Please design the valve body. It joins supply pipe and radiator in one line, with a neck square to them. It carries water at 10 bar and 110 °C and should pass 1.3 m³/h at 1 bar.

Datum: the neck's end face, where the thermostatic head rests.
- Head and cap: M30 x 1.5 outside the neck.
- Cartridge: M18 x 1, 8.5 mm long, with its shoulder on the datum. Its ring, 13.2 to 15.2 mm down, seals in a 16 mm bore. Its foot is 18.5 mm down.
- Disc: 13.5 mm holder with an 11.5 mm rubber face, 23.53 mm down when open. It must land after 2.47 mm of travel, with up to 230 N on its pin.
- Pipe: Rp 1/2, ends up to 15 mm long.
- Union: G 3/4; the nut covers 7 mm. A nose with a 60° cone enters 4 mm, 21.6 mm across at the outlet face.

Port to port, 63 mm at most. The water carries grit. A spanner must hold the body. 300,000 a year.

Three ports in one plane suit a closed-die forging in brass CW617N, parted through that plane. Nickel goes on first, then each port is turned, so threads and seat are bare brass.

The disc's travel puts the seat 26 mm below the datum. A 9 mm passage, drilled from the inlet 4 mm below the pipe axis, meets the 9 mm seat bore. The 16.5 mm outlet bore stops 1.5 mm short of it, which leaves the dividing wall. The seat crest stands 1 mm above a trough for grit. A 17.5 mm gallery gives the water 2 mm all round the disc holder.

The inlet thread runs 13 mm into a recess that ends at 15.2 mm, past the longest pipe end. With the union coupled, the outer wall there is the thinnest under pressure: 1.4 mm, or 7.5 MPa at 10 bar. A 25 mm hexagon at the inlet takes the spanner. The body is 55 mm long, and a raised arrow shows the flow.

The model, in FreeCAD:

```python
"""Body, from the point where the pipe and neck axes cross: x along the pipe to the inlet, y up the neck. The brief's datum is at y = 29."""

from math import cos, hypot, radians, sin, sqrt, tan

import FreeCAD as App
import Part
from FreeCAD import Vector

WHITWORTH = 1.814, 55, 1.16, 0.3  # 14 threads an inch, ISO 7 and ISO 228
HALF_D = 20.955
HALF_MINOR = 18.63
UNION_D, UNION_MINOR, UNION_PLAY = 26.441, 24.12, 0.16  # G 3/4, ISO 228
HEAD_DEPTH = 0.9
METRIC = 1.5, 60, HEAD_DEPTH, 0.25  # M30 x 1.5 for a thermostatic head
HEAD_D = 29.85
INSERT_D = 18
FINE = 1
STOCK = 1  # on the forgings
END, BARREL_D, BLEND = 27, 20.5, 3
INLET_END = 28  # the face beyond the hexagon's chamfer
OUTLET_L, OUTLET_BACK, OUTLET_START, OUTLET_TURNS = 7.2, 9.2, -1.3, 6
SOCKET_D, SOCKET_CONE, SOCKET_X = 24.8, 9, 13.5
INLET_AF, INLET_CORNERS, INLET_HEX_X = 25, 28.2, 17.8
NECK_ROOT_D, NECK_D, NECK_Y, FLARE_D, FLARE_Y = 20, 22.4, 17.5, 26.2, 21
COLLAR_Y, HEAD_Y, HEAD_TURNS = 22.5, 29, 5  # head thread and its bearing face
ARROW_X, ARROW_L, ARROW_W, ARROW_H = -14.8, 8, 4.4, 0.5
MOUTH_D, CONE, THROAT_D, THROAT_L = 21.6, 30, 17.5, 8.5
OUTLET_D, WALL_X = 16.5, -6  # the outlet bore ends at the dividing wall
INLET_THREAD_L, INLET_L, RECESS_D = 13, 15.2, 21  # the thread runs out into a recess, for ISO 7's longest pipe end of 15
PASSAGE_D, PASSAGE_Y = 9, -4  # from the inlet to below the seat
SEAT_D, CREST_D, SEAT_FOOT_D, SEAT_Y, SEAT_H, WELL_Y = 9, 10.1, 11.1, 3, 1, -6  # raised seat
CHAMBER_D, CHAMBER_Y, NECK_THREAD_L, LEAD_IN = 16, 16.3, 10, 1.2
GALLERY_D, GALLERY = 17.5, (SEAT_Y + 0.3, 11)  # a recess in the chamber leads the water round the disc to the outlet


def slope(angle):
    return tan(radians(angle))


def turned(points, frame):
    """Revolve a half section through (diameter, level) or (diameter, level, corner radius) points about the frame's axis."""
    origin, across, axis = frame
    corners = [origin + across * (d / 2) + axis * level for d, level, *_ in points]
    bends = []
    for i, corner in enumerate(corners):
        if len(points[i]) < 3:
            bends.append([corner])
            continue
        radius = points[i][2]
        back = (corners[i - 1] - corner).normalize()
        ahead = (corners[(i + 1) % len(corners)] - corner).normalize()
        half = back.getAngle(ahead) / 2
        middle = (back + ahead).normalize() * (radius / sin(half) - radius)
        reach = radius / tan(half)
        bends.append([corner + back * reach, corner + middle, corner + ahead * reach])
    edges = []
    for i, bend in enumerate(bends):
        edges.append(Part.LineSegment(bends[i - 1][-1], bend[0]).toShape())
        if len(bend) == 3:
            edges.append(Part.Arc(*bend).toShape())
    return Part.Face(Part.Wire(edges)).revolve(origin, axis, 360)


# origin, direction of the radius, axis
ALONG_PIPE = Vector(0, 0, 0), Vector(0, 1, 0), Vector(1, 0, 0)
ALONG_PASSAGE = Vector(0, PASSAGE_Y, 0), Vector(0, 1, 0), Vector(1, 0, 0)
ALONG_NECK = Vector(0, 0, 0), Vector(1, 0, 0), Vector(0, 1, 0)
OUTLET_OUTSIDE = [(UNION_MINOR - 0.6, -END), (UNION_D - UNION_PLAY, 1.4 - END), (UNION_D - UNION_PLAY, OUTLET_BACK - END)]
OUTLET_INSIDE = [(MOUTH_D, -END), (THROAT_D, (MOUTH_D - THROAT_D) / 2 / slope(CONE) - END), (THROAT_D, THROAT_L - END),
                 (OUTLET_D, THROAT_L + 1.5 - END), (OUTLET_D, WALL_X)]
INLET_OUTSIDE = [(HALF_D + 2, INLET_END), (INLET_CORNERS + 1, INLET_END - 2)]
INLET_INSIDE = [(HALF_D + 0.2, INLET_END), (HALF_MINOR, INLET_END - 1.2), (HALF_MINOR, INLET_END - INLET_L)]
RECESS = (INLET_END - INLET_THREAD_L, INLET_END - INLET_L)
NECK_OUTSIDE = [(HEAD_D - 2, HEAD_Y), (HEAD_D, HEAD_Y - 1), (HEAD_D, COLLAR_Y)]
NECK_INSIDE = [(INSERT_D + 0.2, HEAD_Y), (INSERT_D - FINE, HEAD_Y - 0.6), (INSERT_D - FINE, CHAMBER_Y + LEAD_IN), (CHAMBER_D, CHAMBER_Y)]
TROUGH = [(CHAMBER_D, SEAT_Y - SEAT_H), (SEAT_FOOT_D, SEAT_Y - SEAT_H + 0.1), (SEAT_FOOT_D, SEAT_Y - SEAT_H / 2), (CREST_D, SEAT_Y)]
SEAT = [(SEAT_D + 0.3, SEAT_Y), (SEAT_D, SEAT_Y - 0.15)]


def outside(points):
    """The ring of stock that is turned off round an outline."""
    return [*points, (50, points[-1][1]), (50, points[0][1])]


def inside(points):
    """The core that an outline encloses, in to the axis."""
    return [(0, points[0][1]), *points, (0, points[-1][1])]


def band(d, start, end):
    return [(d, start), (d, end)]


def helix(form, root_d, start, turns):
    """The groove of a right-hand thread about Z, a solid for each turn."""
    pitch, flanks, depth, tip = form
    rise = depth + 0.1
    half, top_d = tip / 2 + rise * slope(flanks / 2), root_d + 2 * rise
    path = Part.makeHelix(pitch, pitch, root_d / 2)
    profile = Part.makePolygon([
        Vector(root_d / 2, 0, -tip / 2),
        Vector(top_d / 2, 0, -half),
        Vector(top_d / 2, 0, half),
        Vector(root_d / 2, 0, tip / 2),
        Vector(root_d / 2, 0, -tip / 2),
    ])
    groove = Part.Wire(path.Edges).makePipeShell([profile], True, True)
    return [groove.translated(Vector(0, 0, start + k * pitch)) for k in range(turns)]


def arrow_outline(rise):
    """The flow arrow's outline at a height above its foot, drawn in by the draft of 10 degrees, round in the inner corners."""
    inset = rise * slope(10)
    back, barb, shaft = 0.45 * ARROW_L, ARROW_W / 2, ARROW_W / 4
    tip = inset * hypot(back, barb) / barb
    half = [(back - inset, (back - inset - tip) * barb / back), (back - inset, shaft),
            (back, shaft - inset), (ARROW_L - inset, shaft - inset)]
    z = BARREL_D / 2 - ARROW_H + rise
    points = [Vector(ARROW_X + x, y, z) for x, y in [(tip, 0), *[(x, -y) for x, y in half], *half[::-1]]]
    bend = inset * sqrt(0.5)
    middles = {2: Vector(ARROW_X + back - bend, bend - shaft, z), 6: Vector(ARROW_X + back - bend, shaft - bend, z)}
    edges = []
    for i, point in enumerate(points):
        following = points[(i + 1) % len(points)]
        if i in middles:
            edges.append(Part.Arc(point, middles[i], following).toShape())
        else:
            edges.append(Part.LineSegment(point, following).toShape())
    return Part.Wire(edges)


def body_forging():
    """The forged outside of the body, cut to length at its three ports."""
    boss_d, collar_d = UNION_D + 2 * STOCK, HEAD_D + 2 * STOCK
    corners = inside([(SOCKET_D, INLET_HEX_X), *band(INLET_CORNERS, INLET_HEX_X + 1.4, INLET_END)])
    corner_r = INLET_AF / 2 / cos(radians(30))
    points = [Vector(INLET_HEX_X, corner_r * cos(radians(a)), corner_r * sin(radians(a))) for a in range(0, 360, 60)]
    hexagon = Part.Face(Part.makePolygon([*points, points[0]])).extrude(Vector(INLET_L, 0, 0))
    hexagon = hexagon.common(turned(corners, ALONG_PIPE)).removeSplitter()
    pipe = turned(inside([*band(boss_d, -END, OUTLET_L - END), (BARREL_D, OUTLET_BACK - END, 1), (BARREL_D, SOCKET_CONE, 3),
                          (SOCKET_D, SOCKET_X, 3), (SOCKET_D, INLET_HEX_X)]), ALONG_PIPE)
    neck = turned(inside([(NECK_ROOT_D, 0), (NECK_D, NECK_Y, 4), (FLARE_D, FLARE_Y, 1.5), (FLARE_D, COLLAR_Y),
                          *band(collar_d, COLLAR_Y + 1.5, HEAD_Y)]), ALONG_NECK)
    # flow arrow, from just below the surface of the barrel
    arrow = Part.makeLoft([arrow_outline(ARROW_H / 4), arrow_outline(2 * ARROW_H)], True, True)
    forging = pipe.fuse(neck)
    # the curve where the neck meets the pipe
    joint = [edge for edge in forging.Edges if not edge.Degenerated and isinstance(edge.Curve, Part.BSplineCurve)]
    return forging.makeFillet(BLEND, joint).fuse(hexagon).fuse(arrow)


body = body_forging()
# outlet with the union cone, and inlet with its Rp 1/2 thread
for cut in (outside(OUTLET_OUTSIDE), inside(OUTLET_INSIDE), outside(INLET_OUTSIDE), inside(INLET_INSIDE),
            inside(band(HALF_D, INLET_END, RECESS[0])), inside(band(RECESS_D, *RECESS))):
    body = body.cut(turned(cut, ALONG_PIPE))
# head thread, chamber with the seat and its gallery, and thread for the insert
for cut in (outside(NECK_OUTSIDE), inside([*NECK_INSIDE, *TROUGH, *SEAT, (SEAT_D, WELL_Y)]), inside(band(GALLERY_D, *GALLERY)),
            inside(band(INSERT_D, HEAD_Y, HEAD_Y - NECK_THREAD_L))):
    body = body.cut(turned(cut, ALONG_NECK))
passage = [(0, END), *band(PASSAGE_D, END, 0), (0, -PASSAGE_D / 2 / slope(59))]
body = body.cut(turned(passage, ALONG_PASSAGE))
for turn in helix(WHITWORTH, UNION_MINOR - UNION_PLAY, OUTLET_START - END, OUTLET_TURNS):  # G 3/4
    body = body.cut(turn.rotated(Vector(0, 0, 0), Vector(1, 1, 1), 120))
for turn in helix(METRIC, HEAD_D - 2 * HEAD_DEPTH, COLLAR_Y, HEAD_TURNS):  # M30 x 1.5, for the cap's moulded thread to run in
    body = body.cut(turn.rotated(Vector(0, 0, 0), Vector(1, 0, 0), -90))

result = body
Part.show(result)
```
